A vacuum chamber is cooled by water channels welded to the outside of its wall. We need the piece that joins the tops of two upright channels on the right side, one on the flat part of the wall and one on the round part.

- Wall: 6 mm 304L. It is round, 256 mm in outside radius, behind a plane through the chamber's axis, and runs straight forward from there.
- Upright channels: centre lines 95 mm in front of that plane and 18° behind it. Both come from below and end in 45° mitres on the link's centre line.
- Their section: 40 mm wide, 10 mm high, outer edges bevelled by 6 mm. The waterway is 22 x 6 mm and open toward the wall.
- Water at up to 3 bar must touch the wall itself, and nothing may leak.
- 20 a year.

The link has to carry water round the point where a flat wall becomes round, and meet a channel at each end.

I make it in one piece, with an 18° arc and a 95 mm straight on the centre line. A joint where the two meet would be one more weld to test for leaks. It starts as 304L flat bar, which welds to the 304L wall. The bar is rolled to the wall's radius over the arc, then the waterway, bevels and ends are milled.

The section copies the upright channels, so the mitred ends meet it inside and out, on the round wall to within 0.6 mm. The waterway is open at the back: the water wets the chamber wall instead of cooling it through a second layer of steel. That leaves a 9 mm land on each side for the weld, and 4 mm of steel over the water. At 3 bar this roof sees about 0.5 x 0.3 x 22²/4² = 4.5 MPa.

Both ends are cut at 45°, with the longer edge on top, because the channels arrive from below.

The part in CadQuery (millimetres):

```python
"""Right link. From the first riser on the round wall to the one on the flat wall."""

from math import cos, radians, sin
import cadquery as cq

INNER_R = 250
WALL = 6
OUTER_R = INNER_R + WALL
CHANNEL_W = 40
CHANNEL_H = 10
CHANNEL_BEVEL = 6
WATER_W = 22
WATER_H = 6
RISERS = (18, 60, 120, 162)
FRONT_RISER = 95


def polar(r, angle):
    return r * cos(radians(angle)), r * sin(radians(angle))


CHANNEL_SIDE = [(0, CHANNEL_W / 2), (CHANNEL_H - CHANNEL_BEVEL, CHANNEL_W / 2), (CHANNEL_H, CHANNEL_W / 2 - CHANNEL_BEVEL)]
CHANNEL = [(h, -across) for h, across in CHANNEL_SIDE] + CHANNEL_SIDE[::-1]
WATERWAY = [(0, -WATER_W / 2), (WATER_H, -WATER_W / 2), (WATER_H, WATER_W / 2), (0, WATER_W / 2)]

# The channel's section, open to the wall along the waterway
SECTION = [(OUTER_R + h, z) for h, z in CHANNEL + WATERWAY[::-1]]

left = False

level_run = cq.Workplane("XZ").polyline(SECTION).close().revolve(RISERS[0] + 10, (0, 0), (0, 1))
flat_run = cq.Workplane("XZ").polyline(SECTION).close().extrude(FRONT_RISER + CHANNEL_W)

# Each end is mitred on its riser
round_mitre = cq.Plane((0, 0, 0), (*polar(1, RISERS[0]), 0), (*polar(-1, RISERS[0] + 90), 1))
flat_mitre = cq.Plane((0, -FRONT_RISER, 0), (1, 0, 0), (0, 1, 1))

link = (
    level_run.union(flat_run)
    .copyWorkplane(cq.Workplane(round_mitre))
    .split(keepTop=True)
    .copyWorkplane(cq.Workplane(flat_mitre))
    .split(keepTop=True)
)
if left:
    link = link.mirror("YZ")

result = link
```
